The left side of a tracked robot needs a member that carries four 3 mm axles and hangs from the deck; with x forward from the deck's middle, y left from the centreline and z up from the floor, the axles lie at (x, z) = (-51.4, 12.9), (-12.8, 12.9), (25.8, 12.9) and (87.8, 34.8), and the deck's underside at z = 42.6 has M3 bolts at x = -76.7 and 86.5, y = 24.6. It stands between the cell holder's end at y = 29 and the wheel hubs at y = 32.8, must clear a 3 mm drive shaft that crosses at (-81.2, 29.4), and must stay 7 mm off the floor. A jammed track can pull the front axle back with about 50 N at this member; use is indoors, and 2,000 are needed a year.

Only 3.8 mm is free between cell holder and wheel hubs, so a flat sheet web suits: 1.5 mm aluminium 5052-H32, laser cut and bent. Two tabs, 21 mm long at the rear and 12 mm at the front, fold inward under the deck on one bend line with a 1.5 mm inside radius. Their 3.2 mm bolt holes stay over 3 mm from the bend.

The web is 14.4 mm high at the second axle, and its lower edge runs at z = 8.3 there. At the rear it rises at 43°, which leaves about 2 mm to the drive shaft. At the front it rises at 19° to the high axle. The web's upper edges start 0.8 mm below the bend, so the bend's ends are free.

Axle holes are 3.25 mm. The 50 N presses on 3 × 1.5 mm, which is 11 MPa.

CAD program (CadQuery, mm):

```python
"""Left frame."""

import math
import cadquery as cq

DRAFT = 1
ROAD_X, ROAD_PITCH, ROAD_Z = -12.8, 38.6, 12.9
ROAD_XS = [ROAD_X + k * ROAD_PITCH for k in (-1, 0, 1)]
IDLER_X, IDLER_Z = 87.8, 34.8
AXLES = [(x, ROAD_Z) for x in ROAD_XS] + [(IDLER_X, IDLER_Z)]
BOARD_T = 1.6
DECK_Z = 44.2
BOLT_REAR_X, BOLT_FRONT_X, BOLT_Y, BOLT_HOLE = -76.7, 86.5, 24.6, 3.2
FRAME_Y, FRAME_T, FRAME_BEND_R = 32.5, 1.5, 1.5
FRAME_TOP = DECK_Z - BOARD_T
FRAME_BEND_Z = FRAME_TOP - FRAME_T - FRAME_BEND_R
WEB_BOTTOM, WEB_TOP, WEB_KNEES = 8.3, 22.7, (-42.5, 25.5)
REAR_TAB, FRONT_TAB, TAB_W, TAB_R = (-83, -62), (81.5, 93.5), 13, 1
REAR_HEEL_Z, REAR_SLOPE, FRONT_FOOT_X, FRONT_SLOPE = 36, 43, 27, 19
AXLE_HOLE = 3.25


def slope(height, angle=DRAFT):
    return height * math.tan(math.radians(angle))


def web_corners():
    """The frame's web below its bends, as (x, z, corner radius), from the rear tab round the bottom to the front tab and back."""
    rear_foot = REAR_TAB[0] + (REAR_HEEL_Z - WEB_BOTTOM) / math.tan(math.radians(REAR_SLOPE))
    chin = WEB_BOTTOM + slope(FRONT_TAB[1] - FRONT_FOOT_X, FRONT_SLOPE)
    throat = FRAME_BEND_Z - 0.8
    return [(REAR_TAB[0], FRAME_BEND_Z, 0), (REAR_TAB[0], REAR_HEEL_Z, 3), (rear_foot, WEB_BOTTOM, 5), (FRONT_FOOT_X, WEB_BOTTOM, 5),
            (FRONT_TAB[1], chin, 3), (FRONT_TAB[1], FRAME_BEND_Z, 0), (FRONT_TAB[0], FRAME_BEND_Z, 0), (FRONT_TAB[0], throat, 0.8),
            (WEB_KNEES[1], WEB_TOP, 5), (WEB_KNEES[0], WEB_TOP, 5), (REAR_TAB[1], throat, 0.8), (REAR_TAB[1], FRAME_BEND_Z, 0)]


def make_right_frame():
    """The web's outer face lies on y = 0; x and z are the robot's."""
    outer = FRAME_BEND_R + FRAME_T
    corners = web_corners()
    points = [(x, z) for x, z, _ in corners]
    web = cq.Sketch().polygon(points + points[:1])
    for x, z, r in corners:
        if r:
            web = web.reset().vertices(cq.selectors.NearestToPointSelector((x, z, 0))).fillet(r)
    web = web.reset().push(AXLES).circle(AXLE_HOLE / 2, mode="s").reset()
    frame = cq.Workplane("XZ").placeSketch(web).extrude(-FRAME_T)

    mid = math.sqrt(0.5)
    for start, end in (REAR_TAB, FRONT_TAB):
        tab = (
            cq.Workplane("YZ", origin=(start, 0, 0))
            .moveTo(0, FRAME_BEND_Z)
            .threePointArc((outer - outer * mid, FRAME_BEND_Z + outer * mid), (outer, FRAME_TOP))
            .lineTo(TAB_W, FRAME_TOP)
            .lineTo(TAB_W, FRAME_TOP - FRAME_T)
            .lineTo(outer, FRAME_TOP - FRAME_T)
            .threePointArc((outer - FRAME_BEND_R * mid, FRAME_BEND_Z + FRAME_BEND_R * mid), (FRAME_T, FRAME_BEND_Z))
            .close()
            .extrude(end - start)
        )
        frame = frame.union(tab)
    frame = frame.edges("|Z").edges(">Y").fillet(TAB_R)

    bolt_holes = (
        cq.Workplane("XY", origin=(0, 0, FRAME_TOP))
        .pushPoints([(x, FRAME_Y - BOLT_Y) for x in (BOLT_REAR_X, BOLT_FRONT_X)])
        .circle(BOLT_HOLE / 2)
        .extrude(-FRAME_T)
    )
    return frame.cut(bolt_holes)


right = make_right_frame()
result = right.mirror("XZ")
```
